- Middle piece of the two equal rods that keep a robot's wrist level.
- Each rod measures 610 mm between the centres of its end eyes, and both ends are ball joints.
- At either end an M14 threaded stud is welded on. The stud's shoulder lies 79 mm from the eye's centre, and the studs will be turned to suit this piece.
- Load: 4.6 kN, pull or push.
- Room: at the end of its travel, a casting comes within 13 mm of the rod's centreline.
- Dry shop, with occasional knocks.
- Two on each robot, 600 a year.

The push decides, since a slender rod fails by buckling. I compare a tube with a solid bar: for the same stiffness the bar would be heavier, and a tube's bore also guides the studs for welding.

Precision tube of 20 × 2.5 has a second moment of 5,370 mm⁴. Between ball joints 610 apart it buckles at π² × 210,000 × 5,370 / 610² = 30 kN, more than six times the load. The direct stress is 4,600 / 137.4 = 33.5 MPa, so S235 is enough, and it welds well.

At 20 mm outside, 3 mm remains to the casting. A 25 mm tube would leave only half a millimetre.

The length is 610 - 2 × 79 = 452 mm. It needn't be close, because the threaded ends trim the rod. So the piece is only sawn square, and is painted after welding.

The part in CadQuery (millimetres):

```python
"""Rod tube."""

import cadquery as cq

ARM_L = 610  # upper arm and forearm alike, and both tie rods
EYE_L = 57
ROD_D = 20
ROD_WALL = 2.5
STUD_THREAD = 27
STUD_NECK = 4
STUD_COLLAR = 10
STUD_IN = 19
ROD_TUBE_FROM = EYE_L - STUD_IN + STUD_THREAD + STUD_NECK + STUD_COLLAR


def make_rod_tube():
    return (
        cq.Workplane("XY")
        .circle(ROD_D / 2)
        .circle(ROD_D / 2 - ROD_WALL)
        .extrude(ARM_L - 2 * ROD_TUBE_FROM)
    )


result = make_rod_tube()
```
